- Outer half of the lower left foreleg of a walking toy horse.
- Datum: the knee axis at the leg's middle plane; X toward the second pin, Y toward the hoof, Z outward.
- Two link eyes, 1.9 mm thick and 4.1 mm across, turn about X 0 and X 6.8, centred on Z 0.
- The inner half meets this one at Z 0. Its pins cross the eyes and end in a 1.5 mm peg at the knee, from Z 1.1 to 3.3, and a 1.8 mm tip at X 6.8, reaching Z 2.45.
- A drive link turns on the knee axis outside the leg: bore 3.45 mm, from Z 2.6 to 7.15. A cap with a 1.5 mm peg, 2.4 mm long, closes it at Z 7.3.
- The hoof meets the floor about 17.5 mm from the pins.
- Drive force 1.5 N when stalled.
- 100,000 a year.

The drive link sits outside the leg, so this half needs a stud as well as its share of the slot. It is ABS, moulded with the rounded outside in the cavity and gated under the hoof.

The stud is 3.3 mm across and rises to Z 7.3, which leaves the link 0.15 mm at each end. Even with 1.5 N at the eye's outer end, 4.7 mm above the face, its root sees only about 2 MPa. The press fit is what limits the bore: with a peg in, the crush ribs put about 26 MPa into the 0.86 mm of wall round it, and ABS yields near 40 MPa, so the bore stays at 1.58 mm and should not grow. One ribbed hole runs right through and grips the inner half's peg from one end and the cap's from the other. The pegs take 4.6 mm of its 6.2 mm, so they never meet.

The slot is 1.1 mm deep in this half and leaves 1.35 mm of wall over the eyes. The hole for the second pin is a short slot along X, so the 6.8 mm pitch can vary a little. Below the knee the leg is solid and tapers to the hoof.

The model, in CadQuery:

```python
"""Left outer foreleg."""

from math import cos, radians, sin, tan
import cadquery as cq

DRAFT = 1.5
GAP = 0.15  # between faces that pass each other
CRUSH, CRUSH_ROOM = 0.14, 0.08  # a press hole lies under its peg across its crush ribs, and over it between them
CRUSH_R, CRUSH_CREST = 0.1, 0.02  # a half round rib with this much off its crest yields at about 12 N a mm: 4 N a mm to push on, and 26 MPa in a stud's wall
FLOAT = 0.25  # the second hole of a pair is this much longer, toward the first
PEG_ROOT = 0.15  # radius at the root of a small peg, and chamfer of its hole
STUD_LEAD = 0.35
KNEE = 6.8  # between the two pins of a lower leg
STUD_D, STUD_PEG = 3.3, 1.5  # studs and posts, and the pegs that go into them
PIN_TIP_D = 1.8
LEG_HALF = 2.45
LEG_Z = 8.45
EYE_HALF = 0.95
LINK_T = 2.2
LEG_FACE = LEG_Z + LEG_HALF
SHORT_Z = LEG_FACE + GAP + LINK_T / 2
LONG_Z = SHORT_Z + LINK_T + GAP
LONG_END = LONG_Z + LINK_T / 2 + GAP
SHIN = [(-2.1, 0, 0.3), (-1.1, -1.8, 0.3), (0.8, -2, 0.3), (3.6, -1.3, 0.5), (6.4, -2.1, 0.4), (8.5, -1.4, 0.4), (8.9, 0.6, 0.4), (7.7, 2.1, 0.5), (6.8, 3.7, 0.7),
        (5.1, 10, 0.8), (3.3, 16.3, 0.7), (2.6, 17.6, 0.6), (0.9, 17.6, 0.6), (0, 16.4, 0.7), (-0.3, 9, 0.8), (-0.7, 3.7, 0.6), (-1.5, 1.7, 0.3)]
KNEE_ROOM = 3  # depth of the slot for the links' eyes


def headings(spots):
    """The way that a smooth closed curve runs at each of its points."""
    chords = [b - a for a, b in zip(spots, spots[1:] + spots[:1])]
    return [(a * a.Length**-2 + b * b.Length**-2).normalized() for a, b in zip(chords[-1:] + chords[:-1], chords)]


def contour(points, insets, z):
    """A smooth closed wire through the points at height z, drawn in by an inset for each point."""
    spots = [cq.Vector(p[0], p[1], z) for p in points]
    normal = cq.Vector(0, 0, 1)
    moved = [spot + normal.cross(way) * size for spot, way, size in zip(spots, headings(spots), insets)]
    ring, ways = moved + moved[:1], headings(moved) * 2
    run = [0.0]
    for a, b in zip(spots, spots[1:] + spots[:1]):
        run.append(run[-1] + (b - a).Length)
    pace = [(q - p).Length / (b - a) for p, q, a, b in zip(ring, ring[1:], run, run[1:])]
    joints = [*range(0, len(spots) - 1, 4), len(spots)]
    return cq.Wire.assembleEdges([
        cq.Edge.makeSpline(ring[a:b + 1], tangents=[ways[a] * pace[a], ways[b] * pace[b - 1]], parameters=run[a:b + 1], scale=False)
        for a, b in zip(joints, joints[1:])
    ])


def pillow(points, height):
    """Sections of a moulded pad: its wall leaves the base with draft and rounds in to a flat top."""
    last, sections = radians(75), []
    for k in range(6):
        rise, share = height * sin(last * k / 5) / sin(last), (1 - cos(last * k / 5)) / (1 - cos(last))
        insets = [rise * tan(radians(DRAFT)) + share * p[2] for p in points]
        sections.append(contour(points, insets, rise))
    return sections


def lead_in(diameter, size):
    """The 45 degree chamfer at a hole's mouth on z = 0, which runs on through any ribs; the hole goes up."""
    mouth, depth = diameter / 2 + size, size + CRUSH
    return (
        cq.Workplane("XZ")
        .polyline([(0, 0), (mouth, 0), (mouth - depth, depth), (0, depth)])
        .close()
        .revolve(360, (0, 0, 0), (0, 1, 0))
    )


def ribbed_hole(bore, peg, depth, ribs, start):
    """A press hole from z = 0: its bore clears the peg, and its crush ribs alone grip it."""
    crests = (
        cq.Workplane("XY")
        .polarArray((peg - CRUSH) / 2 + CRUSH_R - CRUSH_CREST, start, 360, ribs)
        .circle(CRUSH_R)
        .extrude(depth)
        .cut(cq.Workplane("XY").circle((peg - CRUSH) / 2).extrude(depth))
    )
    return bore.extrude(depth).cut(crests)


slot = EYE_HALF + GAP
stud_bore = STUD_PEG + CRUSH_ROOM
pin_bore = PIN_TIP_D + CRUSH_ROOM
stud_end = LONG_END - LEG_Z

shin = cq.Workplane(obj=cq.Solid.makeLoft(pillow(SHIN, LEG_HALF)))
shin = shin.cut(cq.Workplane("XY").box(3 * KNEE, 2 * KNEE_ROOM, 2 * slot).translate((KNEE / 2, 0, 0)))

stud = (
    cq.Workplane("XY", origin=(0, 0, LEG_HALF))
    .circle(STUD_D / 2)
    .extrude(LONG_END - LEG_FACE)
    .faces(">Z")
    .chamfer(STUD_LEAD)
)
shin = shin.union(stud)

stud_hole = ribbed_hole(cq.Workplane("XY").circle(stud_bore / 2), STUD_PEG, stud_end - slot, 3, 0)
stud_hole = stud_hole.union(lead_in(stud_bore, PEG_ROOT))
shin = shin.cut(stud_hole.translate((0, 0, slot)))
shin = shin.cut(lead_in(stud_bore, PEG_ROOT).rotate((0, 0, 0), (1, 0, 0), 180).translate((0, 0, stud_end)))

# The second hole of a pair is a slot with two ribs, in which the peg floats along x.
pin_hole = ribbed_hole(cq.Workplane("XY").slot2D(pin_bore + FLOAT, pin_bore), PIN_TIP_D, LEG_HALF, 2, 90)
shin = shin.cut(pin_hole.translate((KNEE, 0, 0)))

result = shin
```
